A wheeled outdoor robot needs the deck and sides of its rain cover. It is lowered over the chassis. Datum: robot's middle on the road; x left, y aft, z up, mm.

- Deck lies on a frame at z 381. A camera post is bolted through: M6 at (±42, 8 ± 42), 6 mm dowels at (±70, 8), 30 mm socket at (0, 8), with finger room.
- Sensor box, 1.5 kg: M4 studs at x 0, ±75, ±150, y −264 and −142; leads near (0, −198).
- Lamp, 22 mm: (125, 224).
- Service lid 200 × 136 at (0, 230): M4 round its edge at x 0, ±90, y 172, 230, 288.
- Side screws: z 174, y −45, 45, 311, in 9 mm bushes, put in from outside, whose 15 mm flanges hold the sides at x ±178.
- Wheel housings, 102 across: y ±182, z 130.
- Fender screws, M4 (y, z): (−255, 313), (−130, 331), (17, 338), (160, 331), (285, 312).
- Welded nose meets the deck at y −290, and the sides from y −304 (z 157) to −281 (z 369). Welded tail: y 326, leaning from z 321 to y 304 at the deck.
- 120 a year.

Since the post's load goes straight into the frame, this piece only keeps rain out and carries light parts. 2 mm of 5052-H32 is enough, which puts the deck's top at z 383.

Deck, two shoulders and two sides come from one laser-cut blank with four 45° bends. The 14 mm shoulders stiffen the long edges and leave no seam there. Only nose and tail are welded on, before the coat.

The sides end at z 157. Round each wheel housing a 106 mm arc is cut, open at the hem, so the shell comes straight down past the 102 mm flanges. The side holes are 10.5 mm, which lets the 9 mm bushes go in from outside once the shell is down, with 0.75 mm of play all round.

A 160 × 96 mm service opening leaves 20 mm of deck under the lid's edge for its seal and eight pressed-in nuts. The leads get a 40 × 22 mm slot.

The model, in CadQuery:

```python
"""Shell."""

import math
import cadquery as cq

SIDES = (1, -1)
SKIN = 2
CLEAR = {2: 2.4, 3: 3.4, 4: 4.5, 5: 5.5, 6: 6.6}
CLINCH = {3: (4.2, 6.3, 1.5), 4: (5.4, 7.9, 2), 5: (6.4, 8.7, 2), 6: (8.7, 11, 4)}  # hole, body, height
PANEL_HOLE = 22.3  # IEC 60947-5-1 hole for 22 mm buttons and lamps
LID_LAP, LID_PITCH = 20, 100  # a flat cover laps its opening on foam, and no two neighbouring screws are further apart than LID_PITCH
AXLE_Y = 182
AXLE_Z = 130
HOUSING_FLANGE = 102
SKIRT_BOLTS = (-45, 45, 311)
SKIRT_BOLT_Z = 174
SKIRT_HOLE = 10.5
CABLE_SLOT = (40, 22)
SHELL_X, SKIRT_Z, DECK_Z, SHOULDER = 178, 157, 383, 14
DECK_HOLE = 50
NOSE_LOW, NOSE_HIGH, BROW_Y = (150, -343, 170), (156, -314, 360), -290
CORNER_RUN = 1.45
TAIL_Y, TAIL_KNEE, DECK_REAR = 326, 321, 304
DOME_AT = (125, 224)
DECK_LID, DECK_LID_Y = (160, 96), 230  # the service opening under the lid, and the y of its middle
FENDER_X = 286
FENDER_FALL = 10
FENDER_TOP = [(-312, 303), (-83, 337), (117, 337), (326, 304)]
FENDER_BOLTS = (-255, -130, 17, 160, 285)
PANEL_STUDS = [(x, y) for x in range(-150, 151, 75) for y in (-264, -142)]
PANEL_OPENING_Y = -198
PAN_Y = 8
PEDESTAL_BOLT = 42
PEDESTAL_DOWEL = (6, 14)
DOWEL_X = 70

DECK_X = SHELL_X - SHOULDER  # the sharp corner between deck and shoulder
SETBACK = 2 * SKIN * math.tan(math.radians(22.5))  # what a 45 degree bend takes from each flat


def corners_of(pitch, centre=(0, 0)):
    return [(centre[0] + i * pitch[0] / 2, centre[1] + j * pitch[1] / 2) for i in SIDES for j in SIDES]


def lid_points(opening):
    """The screws round an opening: one at each corner, and as many between as LID_PITCH asks."""
    rows = [[span * (k / count - 0.5) for k in range(count + 1)] for span in (size + LID_LAP for size in opening) for count in [math.ceil(span / LID_PITCH)]]
    return [(x, y) for x in rows[0] for y in rows[1] if x in (rows[0][0], rows[0][-1]) or y in (rows[1][0], rows[1][-1])]


def brow_y(z):
    """Of the slope between nose and deck."""
    return BROW_Y + (z - DECK_Z) * (BROW_Y - NOSE_HIGH[1]) / (DECK_Z - NOSE_HIGH[2])


def hip_y(z):
    """Of the slope between deck and tail."""
    return DECK_REAR + (DECK_Z - z) * (TAIL_Y - DECK_REAR) / (DECK_Z - TAIL_KNEE)


def corner_y(x, z):
    """Of the slanted corner between nose and side."""
    k = (z - NOSE_LOW[2]) / (NOSE_HIGH[2] - NOSE_LOW[2])
    edge_x, edge_y = (a + (b - a) * k for a, b in zip(NOSE_LOW[:2], NOSE_HIGH[:2]))
    return edge_y + CORNER_RUN * (x - edge_x)


def fender_height(y):
    """Of the fender's top where it meets the shell."""
    (y0, z0), (y1, z1) = next(run for run in zip(FENDER_TOP, FENDER_TOP[1:]) if y <= run[1][0])
    return z0 + (z1 - z0) * (y - y0) / (y1 - y0) + (FENDER_X - SHELL_X) * math.tan(math.radians(FENDER_FALL))


def bend(x, z, start, front, rear):
    """A 45 degree bend about (x, z), bent at an inner radius of the sheet's thickness."""

    def at(radius, turn):
        angle = math.radians(start + turn)
        return x + radius * math.cos(angle), z + radius * math.sin(angle)

    return (
        cq.Workplane("XZ", origin=(0, front, 0))
        .moveTo(*at(2 * SKIN, 0))
        .threePointArc(at(2 * SKIN, 22.5), at(2 * SKIN, 45))
        .lineTo(*at(SKIN, 45))
        .threePointArc(at(SKIN, 22.5), at(SKIN, 0))
        .close()
        .extrude(front - rear)
    )


PEDESTAL_POINTS, DOWEL_POINTS = corners_of((2 * PEDESTAL_BOLT, 2 * PEDESTAL_BOLT), (0, PAN_Y)), [(s * DOWEL_X, PAN_Y) for s in SIDES]
FENDER_POINTS = [(y, round(fender_height(y)) - 18) for y in FENDER_BOLTS]
DECK_LID_POINTS = [(x, DECK_LID_Y + y) for x, y in lid_points(DECK_LID)]

# Deck
lid_opening = (
    cq.Workplane("XY", origin=(0, DECK_LID_Y, DECK_Z))
    .rect(*DECK_LID)
    .extrude(-SKIN)
    .edges("|Z")
    .fillet(10)
)
deck = (
    cq.Workplane("XY", origin=(0, 0, DECK_Z))
    .moveTo(0, (BROW_Y + DECK_REAR) / 2)
    .rect(2 * (DECK_X - SETBACK), DECK_REAR - BROW_Y)
    .extrude(-SKIN)
    .pushPoints(PEDESTAL_POINTS).hole(CLEAR[6])
    .pushPoints([(0, PAN_Y)]).hole(DECK_HOLE)
    .pushPoints(PANEL_STUDS).hole(CLEAR[4])
    .pushPoints([(0, PANEL_OPENING_Y)]).slot2D(*CABLE_SLOT).cutBlind(-SKIN)
    .pushPoints([DOME_AT]).hole(PANEL_HOLE)
    .pushPoints(DOWEL_POINTS).hole(PEDESTAL_DOWEL[0] + 2)
    .pushPoints(DECK_LID_POINTS).hole(CLINCH[4][0])
    .cut(lid_opening)
)

# Shoulder
inner = SETBACK / math.sqrt(2)
outer = SHOULDER - inner
over = brow_y(DECK_Z) - corner_y(DECK_X, DECK_Z)
under = corner_y(SHELL_X, DECK_Z - SHOULDER) - brow_y(DECK_Z - SHOULDER)
knee = SHOULDER * over / (over + under)  # where the brow meets the slanted corner
shoulder_front = corner_y(DECK_X + outer, DECK_Z - outer)
shoulder_rear = hip_y(DECK_Z - outer)
outline = [
    (inner, brow_y(DECK_Z - inner)),
    (knee, brow_y(DECK_Z - knee)),
    (outer, shoulder_front),
    (outer, shoulder_rear),
    (inner, hip_y(DECK_Z - inner)),
]
shoulder = (
    cq.Workplane(cq.Plane(origin=(DECK_X, 0, DECK_Z), xDir=(1, 0, -1), normal=(1, 0, 1)))
    .polyline([(drop * math.sqrt(2), y) for drop, y in outline])
    .close()
    .extrude(-SKIN)
)

# Side
side_top = DECK_Z - SHOULDER - SETBACK
side_front, side_rear = corner_y(SHELL_X, side_top), hip_y(side_top)
side = (
    cq.Workplane("YZ", origin=(SHELL_X, 0, 0))
    .polyline([
        (corner_y(SHELL_X, SKIRT_Z), SKIRT_Z),
        (TAIL_Y, SKIRT_Z),
        (TAIL_Y, TAIL_KNEE),
        (side_rear, side_top),
        (side_front, side_top),
    ])
    .close()
    .extrude(-SKIN)
)

# Bends
upper_bend = bend(DECK_X - SETBACK, DECK_Z - 2 * SKIN, 45, BROW_Y, DECK_REAR)
lower_bend = bend(SHELL_X - 2 * SKIN, side_top, 0, max(shoulder_front, side_front), min(shoulder_rear, side_rear))

flank = upper_bend.union(shoulder).union(lower_bend).union(side)

# Holes through both sides
side_holes = (
    cq.Workplane("YZ")
    .pushPoints([(y, SKIRT_BOLT_Z) for y in SKIRT_BOLTS]).circle(SKIRT_HOLE / 2)
    .extrude(SHELL_X + 1, both=True)
)
fender_holes = cq.Workplane("YZ").pushPoints(FENDER_POINTS).circle(CLEAR[4] / 2).extrude(SHELL_X + 1, both=True)
axle_holes = (
    cq.Workplane("YZ")
    .pushPoints([(end * AXLE_Y, AXLE_Z) for end in SIDES]).circle((HOUSING_FLANGE + 4) / 2)
    .extrude(SHELL_X + 1, both=True)
)

result = (
    deck.union(flank)
    .union(flank.mirror("YZ"))
    .cut(side_holes)
    .cut(fender_holes)
    .cut(axle_holes)
)
```
